It closes a right-handed mecanum wheel, 49 mm across, from outside. Datum: the middle plane, outward positive; the face may reach 12. Nine 2 mm pins stand fixed in the inner half, 40° apart from 0°, crossing the datum at radius 20, at 45° and leaning anticlockwise outward. Measured along each pin, its roller ends at 10.6 and its tip at 12.1 to 13.1. The inner half has a boss 10.4 across, up to 4, and three sleeves, 4.4 bore and 6.5 outside, up to 3.6, at radius 10.2 and 60°, 180°, 300°; tapping screws, 2.2 x 6.5, come through from −2.4. An M3 x 8 centre screw needs about 5 mm in the axle, which ends at 2.5. A trim, 23 across, seats at 10; its legs, 3 wide, at 0° and ±144°, radius 9.5 to 10.5, hook inward at 3.9. A roller may carry 3.7 N. 4,000 a year.

Everything here must draw along the wheel's axis, so that a plain two-part mould makes it in ABS. The pins slant at 45°, so their pockets can't be round holes. Each is a half-round seat that funnels out along the axis. The half closes straight over all nine tips and holds them radially with 0.05 mm of play, but sideways on one side only. The pockets are 2.45 mm deep, 0.15 mm more than the longest pin needs.

Three bosses reach 0.8 mm past the middle plane and enter the sleeves 4.4 mm before closing. The longest pin arrives at 3.3 mm, so it finds its pocket already in line. Each boss has a 1.75 mm pilot for its screw. The bosses reach radius 12.4 and end at 4.5, short of the end of the groove, which runs up to 8.6. With the groove's inner wall at radius 12.2, each would stand 0.2 mm into it and lock its core. So that wall stands at 12.5, where the core passes the bosses by 0.1 mm, and the groove is 1 mm wide at its end.

A web from 4 to 5.6 carries the centre screw, which leaves it 4.9 mm in the axle. Three windows in the web pass the trim's legs. A collar with 0.1 mm of play centres on the boss.

The model, in FreeCAD:

```python
"""Outer hub right."""

import math
import FreeCAD as App
import Part
from FreeCAD import Vector

WHEEL_D = 49
WHEEL_W = 24
DRAFT = 1
M3_CLEAR = 3.2
ROLLERS, ROLLER_ANGLE = 9, 45
ROLLER_D = 9
ROLLER_CIRCLE_R = (WHEEL_D - ROLLER_D) / 2
LOBE_SPAN, LOBE_R, LOBE_L, LOBE_RAKE, LOBE_BLEND_R = 21.6, 3.3, 11, 8, 2
PIN_D = 2
PIN_L = 26
PIN_L_TOLERANCE = 0.5
PIN_BORE_L = 2.5
PIN_FOOT = -LOBE_SPAN / 2 - PIN_BORE_L - 0.1  # the pin's foot, 0.1 beyond the straight part of its bore in the inner half
PIN_PLAY, PIN_END_PLAY, PIN_LEAD_IN = 0.05, 0.15, 0.3  # in the outer half
POCKET_END = PIN_FOOT + PIN_L + PIN_L_TOLERANCE + PIN_END_PLAY
LOBE_AT = (18.9, 8.2, 8.4)  # the heads stay 0.6 inside the rolling circle
LOBE_BROW, LOBE_BROW_LEAN = 5.8, 5  # the flat's upper edge is broken, so that it doesn't overhang the flange
PARTING_Z, DRUM_SEAM = LOBE_AT[2], 10
WAIST_R, FLANGE_R, FACE_FLAT_R = 15, 17.3, 14.6
DRUM_SIDE = [((WAIST_R, 0), 3), ((15.5, 4), 14), ((16.3, 6.4), 26), ((FLANGE_R, PARTING_Z), 0), ((16.6, 10.8), -34), ((FACE_FLAT_R, WHEEL_W / 2), -90)]  # points and their lean from the axis
SOCKET_D = 10.4
COLLAR_PLAY = 0.1
WEB_Z, WEB_T = 4, 1.6
WELL_D, GROOVE_R, GROOVE_Z = 21.8, (12.5, 13.7), 8.6  # the groove starts outside the screw bosses, so that its core draws past them
HUB_SCREWS, HUB_SCREW_R, HUB_SCREW_AT = 3, 10.2, 60
BOSS_D, BOSS_PILOT, BOSS_SPIGOT = 4.4, 1.75, 0.8
TRIM_D = 23
TRIM_SEAT_Z = 10
TRIM_WINDOW_R = 9.7
SNAP_ANGLES = (0, 144, -144)
SNAP_W = 3
SNAP_T = 0.95
SNAP_BARB = 0.4
SNAP_R = TRIM_WINDOW_R - 0.2
ORIGIN, X_AXIS, Z_AXIS = Vector(0, 0, 0), Vector(1, 0, 0), Vector(0, 0, 1)


def polar(radius, angle):
    return radius * math.cos(math.radians(angle)), radius * math.sin(math.radians(angle))


def lean(height, angle=DRAFT):
    return height * math.tan(math.radians(angle))


def spline_face(points, tangents, corners):
    """A face in XY between a spline and the straight lines that close it by way of the corners."""
    points = [Vector(*p) for p in points]
    side = Part.BSplineCurve()
    side.interpolate(Points=points, Tangents=[Vector(*t) for t in tangents], TangentFlags=[True] * len(points))
    closing = Part.makePolygon([points[-1]] + [Vector(*p) for p in corners] + [points[0]])
    return Part.Face(Part.Wire([side.toShape()] + closing.Edges))


def turned(points):
    """A solid of revolution about Z, from the (radius, z) points of its profile."""
    points = [Vector(r, 0, z) for r, z in points]
    return Part.Face(Part.makePolygon(points + points[:1])).revolve(ORIGIN, Z_AXIS, 360)


def around(shape):
    """One copy of the shape for each roller."""
    return [shape.rotated(ORIGIN, Z_AXIS, k * 360 / ROLLERS) for k in range(ROLLERS)]


def half_space(placement):
    """A block large enough to stand for all that lies above the placement's XY plane."""
    return Part.makeBox(100, 100, 100, Vector(-50, -50, 0)).transformed(placement.toMatrix())


def roller_plane(along):
    """The first roller: Z is its axis, X points away from the wheel's axis."""
    turn = App.Rotation(X_AXIS, -ROLLER_ANGLE)
    return App.Placement(Vector(ROLLER_CIRCLE_R, 0, 0) + turn.multVec(Vector(0, 0, along)), turn)


def hub_screw_points():
    return [polar(HUB_SCREW_R, HUB_SCREW_AT + k * 360 / HUB_SCREWS) for k in range(HUB_SCREWS)]


def lobe():
    """A round-headed finger, raked toward its roller, with a flat square to the roller's axis."""
    spine = App.Placement(Vector(*LOBE_AT), App.Rotation(Z_AXIS, -LOBE_RAKE))
    profile = spline_face([(LOBE_R, 0), polar(LOBE_R, -45), (0, -LOBE_R), (-4, -LOBE_R), (-LOBE_L, -2.6)],
                          [(0, -1), (-1, -1), (-1, -0.06), (-1, 0), (-1, 0.25)],
                          [(-LOBE_L, 0)])
    finger = profile.revolve(ORIGIN, X_AXIS, 360).transformed(spine.toMatrix())
    finger = finger.common(half_space(roller_plane(LOBE_SPAN / 2)))
    brow = App.Rotation(Z_AXIS, Vector(0, *polar(1, -LOBE_BROW_LEAN)))
    finger = finger.common(half_space(App.Placement(Vector(0, LOBE_BROW, PARTING_Z), brow)))
    return finger.Solids[0]


def pin_pocket():
    """Takes the free end of a pin. It funnels out along the wheel's axis, so that the outer half draws from its mould and closes straight over all nine."""
    radius, mouth = PIN_D / 2 + PIN_PLAY, LOBE_SPAN / 2 - 0.2
    sections = []
    for along, reach, flare in ((POCKET_END, 0.1, 0.005), (mouth, POCKET_END - mouth + 0.1, PIN_LEAD_IN)):
        a, b = Vector(-radius, 0, 0), Vector(radius, 0, 0)
        c, d = Vector(radius + flare, reach, 0), Vector(-radius - flare, reach, 0)
        seat = Part.Arc(a, Vector(0, -radius, 0), b)
        funnel = Part.Arc(c, Vector(0, reach + radius + flare, 0), d)
        section = Part.Wire([seat.toShape(), Part.makeLine(b, c), funnel.toShape(), Part.makeLine(d, a)])
        sections.append(section.transformed(roller_plane(along).toMatrix()))
    return Part.makeLoft(sections, True, True)


def on_drum(edge):
    """Whether an edge runs on the drum's side, clear of both its ends."""
    return all(math.hypot(p.x, p.y) < FLANGE_R + 0.01 and 0.01 < p.z < WHEEL_W / 2 - 0.01 for p in edge.discretize(15))


def hub_half():
    """The solid outer half of a right-hand hub: drum, flange and nine lobes."""
    profile = spline_face([p for p, _ in DRUM_SIDE], [polar(1, 90 - a) for _, a in DRUM_SIDE],
                          [(0, WHEEL_W / 2), (0, 0)])
    upright = App.Placement(ORIGIN, App.Rotation(Z_AXIS, DRUM_SEAM) * App.Rotation(X_AXIS, 90))
    drum = profile.transformed(upright.toMatrix()).revolve(ORIGIN, Z_AXIS, 360)
    half = drum.fuse(around(lobe()))
    # the long edge where each lobe's round side meets the drum
    roots = sorted([e for e in half.Edges if not e.Degenerated and on_drum(e)], key=lambda e: e.Length)[-ROLLERS:]
    return half.makeFillet(LOBE_BLEND_R, roots)


def snap_window(z, grow):
    """The outline of a window at height z, grown on all sides."""
    inner, outer = SNAP_R - 0.02 - grow, SNAP_R + SNAP_T + SNAP_BARB + 0.2 + grow
    y = (SNAP_W + 0.5) / 2 + grow
    x = math.sqrt(inner ** 2 - y ** 2)
    arc = Part.Arc(Vector(x, -y, z), Vector(inner, 0, z), Vector(x, y, z))
    sides = Part.makePolygon([Vector(x, y, z), Vector(outer, y, z), Vector(outer, -y, z), Vector(x, -y, z)])
    return Part.Wire([arc.toShape()] + sides.Edges)


def make_outer_hub_right():
    web_top, face = WEB_Z + WEB_T, WHEEL_W / 2
    hub = hub_half().cut(around(pin_pocket()))

    # seat and well for the trim
    hub = hub.cut(turned([(0, web_top), (WELL_D / 2, web_top), (WELL_D / 2 + lean(TRIM_SEAT_Z - web_top), TRIM_SEAT_Z), (TRIM_D / 2 + 0.1, TRIM_SEAT_Z),
                          (TRIM_D / 2 + 0.15, face - 0.3), (TRIM_D / 2 + 0.4, face), (0, face)]))

    # cored out from the middle plane, leaving a collar that centres on the inner half's boss
    collar = SOCKET_D / 2 + COLLAR_PLAY
    hub = hub.cut(turned([(0, 0), (GROOVE_R[1], 0), (GROOVE_R[1] - lean(GROOVE_Z), GROOVE_Z), (GROOVE_R[0] + lean(GROOVE_Z - WEB_Z), GROOVE_Z), (GROOVE_R[0], WEB_Z),
                          (collar + 1.2, WEB_Z), (collar + 1.1, WEB_Z - 1.5), (collar + 0.4, WEB_Z - 1.5), (collar, WEB_Z - 1), (collar, WEB_Z), (0, WEB_Z)]))

    feet = [Vector(x, y, -BOSS_SPIGOT) for x, y in hub_screw_points()]
    boss_h = WEB_Z + BOSS_SPIGOT + 0.5
    hub = hub.fuse([Part.makeCone(BOSS_D / 2 - lean(boss_h), BOSS_D / 2, boss_h, p) for p in feet])
    hub = hub.cut([Part.makeCone(BOSS_PILOT / 2 + 0.03, BOSS_PILOT / 2 - 0.03, WEB_Z + BOSS_SPIGOT + 0.7, p) for p in feet])
    hub = hub.cut([Part.makeCone(BOSS_PILOT / 2 + 0.3, BOSS_PILOT / 2, 0.3, p) for p in feet])
    hub = hub.cut(Part.makeCylinder(M3_CLEAR / 2, face))

    # windows for the trim's snap legs, with room to spring
    window = Part.makeLoft([snap_window(WEB_Z, 0), snap_window(TRIM_SEAT_Z, lean(TRIM_SEAT_Z - WEB_Z))], True, True)
    return hub.cut([window.rotated(ORIGIN, Z_AXIS, angle) for angle in SNAP_ANGLES])


result = make_outer_hub_right()
Part.show(result)
```
